The last hinged link of a robot arm joins the wrist's hinge to the tool's roll joint. The hinge axis x and the roll axis z cross at the datum.

The hinge's output faces +x at x = 23. It has a 38 mm pilot 2 mm long, six M3 threads on a 29 mm circle, and two 3 mm dowels on that circle, 120 degrees apart. The wrist's barrel, 62 mm across, ends at x = 15, and the link swings ±128 degrees round it. The hinge's housing, 54 mm across, stands out of the barrel to x = 20.5. A cap with a 37.5 mm pilot and three M3 screws on a 46 mm circle closes the far side at x = 43.

The roll joint is a 54 mm cartridge that slides in from z = 112 against a shoulder 20 mm deep. Its rear, 45 mm across, reaches 52 mm in; a lead clamp behind it, 37 mm across with three screw bosses on a 36 mm circle, ends 58 mm in. Six radial M3 screws hold it, 5 mm from the mouth, at 0, 60, 125, 180, 235 and 300 degrees, under a 9 × 1 mm sealing band.

Leads run from hinge to cartridge. Both joints peak at 19 N m. It gets misted; 60 a year.

The link is a hollow elbow: it starts beside the wrist and must end in line with it. Its curved inside can't be milled, and 60 a year don't pay for a die. It is sand-cast in A356 over one core, with walls of about 4 mm. The core is held through the openings that the joints need anyway.

The neck starts on the +x side, passes over the wrist's barrel and widens into a round mouth of 62 mm. Only the joint faces are machined. The mouth is bored to 54 mm, 20 deep, with a 1 mm rebate for the band and countersinks for the radial screws.

At the hinge, a 5 mm flange takes the six M3 screws. At about 2.8 kN each they hold 6 × 2,800 × 0.15 × 0.0145 = 37 N m by friction, against 19. The pilot centres the link, so both dowels enter radial slots, 1 mm longer than wide, and don't bind. A 19 mm hole in the flange passes the leads, and a 38 mm opening on the far side lets the screws in.

The model, in FreeCAD:

```python
"""Hand."""

import math
import FreeCAD as App
import Part
from FreeCAD import Vector

BAND_W, BAND_T, SEAM_GAP = 9, 1, 1
OUTPUT_Z = 8
PILOT_Z = 6
RADIAL_Z = 5
FLANGE_T = 5
BAND_SCREW_HEAD = 5.5  # ISO 14581 M3, whose small head leaves over 2 of metal to a link's edge
RADIAL_ANGLES = (0, 60, 125, 180, 235, 300)
OUTPUT_PINS = (30, 150)
HOUSING_FLANGE = 10
JOINT_D, JOINT_BACK, OUT_D, OUT_PCD, OUT_M = 54, -10, 38, 29, 3
LINK_WALL = 4
LINK_BLEND = 2.2
CAP_LEAD_IN = 0.6
BARREL, SPAN, LONG, SKIN = 62, (16, 43), 112, 62
BORE, DEPTH, TURN = JOINT_D, HOUSING_FLANGE - JOINT_BACK, 0
ROWS = [(18, 0, 41, 0, 28, 4), (18, 16, 41, 16, 27, 3.5), (18, 32, 40, 34, 24, 3), (6, 39, 39, 46, 23, 2.6),
        (-14, 45, 36, 55, 26, 2.2), (-27, 56, 33, 64, 30, 2), (-31, 78, 31, 78, 31, 2)]
CLEAR = {2.5: 2.9, 3: 3.4, 4: 4.5, 5: 5.5, 6: 6.6, 8: 9}
PIN_SLIP = 0.02
PIN_SLOT = 1  # a dowel's slot is so much longer than wide


def sin(degrees):
    return math.sin(math.radians(degrees))


def cos(degrees):
    return math.cos(math.radians(degrees))


def circle_of(pcd, count, start=0):
    return [(pcd / 2 * cos(start + 360 * k / count), pcd / 2 * sin(start + 360 * k / count)) for k in range(count)]


def placed(shape, place):
    return shape.transformed(place.toMatrix())


def facing(at, way):
    """A place whose z points along way."""
    return App.Placement(at, App.Rotation(Vector(0, 0, 1), way))


def radial(radius, z, angles):
    return [facing(Vector(radius * cos(a), radius * sin(a), z), Vector(cos(a), sin(a), 0)) for a in angles]


def level(z, points):
    return [App.Placement(Vector(x, y, z), App.Rotation()) for x, y in points]


def turned(points):
    """A solid of revolution about z through corners (diameter, z) or (diameter, z, radius)."""
    at = [Vector(p[0] / 2, 0, p[1]) for p in points]
    corners = []
    for k, p in enumerate(points):
        if len(p) == 2:
            corners.append([at[k]])
            continue
        radius = p[2]
        a = (at[k - 1] - at[k]).normalize()
        b = (at[(k + 1) % len(at)] - at[k]).normalize()
        half = a.getAngle(b) / 2
        reach = radius / math.tan(half)
        middle = (a + b).normalize() * (radius / math.sin(half) - radius)
        corners.append([at[k] + a * reach, at[k] + middle, at[k] + b * reach])
    edges = []
    for before, corner in zip(corners[-1:] + corners[:-1], corners):
        edges.append(Part.LineSegment(before[-1], corner[0]).toShape())
        if len(corner) == 3:
            edges.append(Part.Arc(*corner).toShape())
    return Part.Face(Part.Wire(edges)).revolve(Vector(0, 0, 0), Vector(0, 0, 1), 360)


def holes(places, d, depth, above=0):
    """Plain holes that run from each place against its z."""
    hole = Part.makeCylinder(d / 2, depth + above, Vector(0, 0, -depth))
    return [placed(hole, place) for place in places]


def countersunk(places, m, depth, above=1, head=None):
    """Holes for screws whose heads are flush with each place; ISO 10642, unless the head is given."""
    head, clear = head or 2.24 * m, CLEAR[m]
    hole = turned([(0, above), (0, -depth), (clear, -depth), (clear, (clear - head) / 2), (head + 2 * above, above)])
    return [placed(hole, place) for place in places]


def dowel_slot(place, d, depth):
    """It lies along y and points at the dowel or pilot that locates the piece: its flanks clock, and its length takes up their distance."""
    r, h = (d + PIN_SLIP) / 2, PIN_SLOT / 2
    wire = Part.Wire([
        Part.LineSegment(Vector(r, -h, 0), Vector(r, h, 0)).toShape(),
        Part.Arc(Vector(r, h, 0), Vector(0, h + r, 0), Vector(-r, h, 0)).toShape(),
        Part.LineSegment(Vector(-r, h, 0), Vector(-r, -h, 0)).toShape(),
        Part.Arc(Vector(-r, -h, 0), Vector(0, -h - r, 0), Vector(r, -h, 0)).toShape(),
    ])
    return placed(Part.Face(wire).extrude(Vector(0, 0, -depth)), place)


def ring(outer, inner, z0, z1):
    return turned([(inner, z0), (outer, z0), (outer, z1), (inner, z1)])


def below(shape, z):
    """The part of a shape that lies under a level."""
    return shape.cut(Part.makeBox(200, 200, 100, Vector(-100, -100, z)))


def eased(rows, count):
    """Rows at even steps, on curves that pass through the given ones without overshoot."""
    steps = [(math.dist(a[:2], b[:2]) + math.dist(a[2:4], b[2:4])) / 2 for a, b in zip(rows, rows[1:])]
    rates = [[(v - u) / h for u, v in zip(a, b)] for a, b, h in zip(rows, rows[1:], steps)]
    slopes = [rates[0], *([2 * p * q / (p + q) if p * q > 0 else 0 for p, q in zip(a, b)] for a, b in zip(rates, rates[1:])), rates[-1]]
    out = []
    for i in range(count):
        s, k = i * sum(steps) / (count - 1), 0
        while k < len(steps) - 1 and s > steps[k]:
            s, k = s - steps[k], k + 1
        t, h = s / steps[k], steps[k]
        out.append([(1 + 2 * t) * (1 - t) ** 2 * a + t * (1 - t) ** 2 * h * p + t * t * (3 - 2 * t) * b + t * t * (t - 1) * h * q
                    for a, b, p, q in zip(rows[k], rows[k + 1], slopes[k], slopes[k + 1])])
    return out


def spline(points, start, end):
    """A cubic through points at the parameters 0, 1, 2 and so on, with the given derivatives at its ends."""
    last = len(points) - 1
    slopes = [start] + [Vector(0, 0, 0)] * (last - 1) + [end]
    for _ in range(40):
        for k in range(1, last):
            slopes[k] = ((points[k + 1] - points[k - 1]) * 3 - slopes[k - 1] - slopes[k + 1]) * 0.25
    ahead = [p + m * (1 / 3) for p, m in zip(points, slopes)]
    behind = [p - m * (1 / 3) for p, m in zip(points, slopes)]
    poles = [points[0], ahead[0], *[ahead[k] * 2 - behind[k + 1] for k in range(1, last)], behind[last], points[last]]
    curve = Part.BSplineCurve()
    curve.buildFromPolesMultsKnots(poles, [4] + [1] * (last - 1) + [4], [float(k) for k in range(last + 1)], False, 3)
    return curve.toShape()


def neck_section(xa, za, xb, zb, half, full):
    middle, across = Vector((xa + xb) / 2, 0, (za + zb) / 2), Vector((xb - xa) / 2, 0, (zb - za) / 2)
    reach = [(abs(cos(a)) ** full + abs(sin(a)) ** full) ** (-1 / full) for a in range(0, 181, 15)]
    edges = []
    for side in (1, -1):
        points = [middle + across * (r * cos(15 * k)) + Vector(0, side * half * r * sin(15 * k), 0) for k, r in enumerate(reach)]
        ends = [Vector(0, way * side * half * math.pi / 12, 0) for way in (1, -1)]
        edges.append(spline(points, *ends))
    return Part.Wire(edges)


def neck_rows(wall=0):
    r = SKIN / 2
    rows = eased([*ROWS, (-r, LONG + 4, r, LONG + 4, r, 2)], 18)
    out = []
    for before, row, after in zip(rows[:1] + rows, rows, rows[1:] + rows[-1:]):
        a, b = [Vector(after[k] - before[k], after[k + 1] - before[k + 1], 0) for k in (0, 2)]
        rise = (after[4] - before[4]) / ((a.y + b.y) / 2)
        a, b = a.normalize() * wall, b.normalize() * wall
        out.append((row[0] + a.y, row[1] - a.x, row[2] - b.y, row[3] + b.x, row[4] - wall * math.hypot(1, rise), row[5]))
    return out


def neck(wall=0):
    return Part.makeLoft([neck_section(*row) for row in neck_rows(wall)], True, False, False, 8)


# The cartridge's place in a link casting
place = App.Placement(Vector(SPAN[0] - SEAM_GAP, 0, 0),
                      App.Rotation(Vector(0, 0, 1), Vector(0, -1, 0), Vector(1, 0, 0), "ZXY"))
# From the cartridge's z = 0 to the barrel's far face
far = SPAN[1] - SPAN[0] + SEAM_GAP
cap_opening = OUT_PCD + OUT_M + 6


def link_skin():
    """The outer body."""
    d = BARREL
    barrel = placed(turned([(0, SEAM_GAP), (d, SEAM_GAP), (d, far - 7, 8), (d - 7, far), (0, far)]), place)
    body = below(neck(), LONG)
    skin = body.fuse(barrel)
    # The blend runs where the neck meets the barrel
    seam = []
    for edge in skin.Edges:
        middle = Part.Vertex(edge.valueAt((edge.FirstParameter + edge.LastParameter) / 2))
        if all(shape.Shells[0].distToShape(middle)[0] < 0.01 for shape in (barrel, body)):
            seam.append(edge)
    return skin.makeFillet(LINK_BLEND, seam)


def link_room():
    """The cored room; it leaves 1.5 of stock in the bores, and runs out of each opening."""
    throat, wide, out = JOINT_D - 3, BARREL - 2 * LINK_WALL, 1
    floor, lip, opening = OUTPUT_Z + FLANGE_T - 1.5, far - LINK_WALL - 0.5, cap_opening - 3
    recess = [(0, -out), (throat, -out), (throat, PILOT_Z - 2), (16, PILOT_Z - 2)]
    chamber = turned([*recess, (16, floor + 3), (wide - 1, floor + 3), (wide - 1, lip - 3.5, 2), (wide - 6, lip, 2),
                      (opening, lip), (opening, far + out), (0, far + out)])
    kept = ring(BARREL + 1, 0, 0, floor + 3)
    kept.rotate(Vector(0, 0, 0), Vector(0, 0, 1), 180)
    step = LONG - DEPTH - 3
    room = below(neck(LINK_WALL), step)
    room = room.fuse(ring(BORE - 3, 0, step, LONG + out))
    room = room.cut(placed(kept, place))
    return room.fuse(placed(chamber, place)).removeSplitter()


def band_screws(skin, z, turn=0):
    return radial(skin / 2 - BAND_T - 0.1, z, [turn + angle for angle in RADIAL_ANGLES])


def mouth(skin, bore, depth, turn):
    """What is cut from a tube's end at z = 0: a seat with its lead-in, the band's rebate and six radial screw holes."""
    seat = turned([(0, 1), (0, -depth), (bore, -depth), (bore, -0.4), (bore + 2.8, 1)])
    return [seat, ring(skin + 4, skin - 2 * BAND_T, -BAND_W, 1),
            *countersunk(band_screws(skin, -RADIAL_Z, turn), 3, (skin - bore) / 2, 0.4, BAND_SCREW_HEAD)]


def output_pins(z):
    """Two dowels, as thick as the screws, set the joint's zero and bear its peak torque."""
    return level(z, [circle_of(OUT_PCD, 1, angle)[0] for angle in OUTPUT_PINS])


def output_slots():
    """The pilot centres what is screwed to an output, so both dowels stand in radial slots."""
    places = output_pins(OUTPUT_Z + FLANGE_T + 1)
    return [dowel_slot(pin * App.Placement(Vector(0, 0, 0), App.Rotation(Vector(0, 0, 1), angle - 90)), OUT_M, FLANGE_T + 2)
            for pin, angle in zip(places, OUTPUT_PINS)]


casting = link_skin().cut(link_room())

machined = [tool.translated(Vector(0, 0, LONG)) for tool in mouth(SKIN, BORE, DEPTH, TURN)]
recess = turned([(0, 0), (JOINT_D + 1.5, 0), (JOINT_D + 1.5, PILOT_Z), (OUT_D + 0.8, PILOT_Z), (OUT_D, PILOT_Z + 0.4), (OUT_D, OUTPUT_Z), (0, OUTPUT_Z)])
wide, floor = cap_opening, OUTPUT_Z + FLANGE_T
opening = turned([(0, floor), (wide, floor), (wide, far - CAP_LEAD_IN), (wide + 2 * CAP_LEAD_IN + 2, far + 1), (0, far + 1)])
CABLE_HOLE = 19
cable_hole = ring(CABLE_HOLE, 0, OUTPUT_Z - 1, OUTPUT_Z + FLANGE_T + 1)
bolts = holes(level(floor, circle_of(OUT_PCD, 6)), CLEAR[OUT_M], FLANGE_T + 1, 1) + output_slots()
cap_screws = holes(level(far, circle_of(BARREL - 16, 3, 60)), 3, 6, 1)
machined += [placed(tool, place) for tool in (recess, cable_hole, opening, *bolts, *cap_screws)]
for tool in machined:
    casting = casting.cut(tool)

result = casting.removeSplitter()
Part.show(result)
```
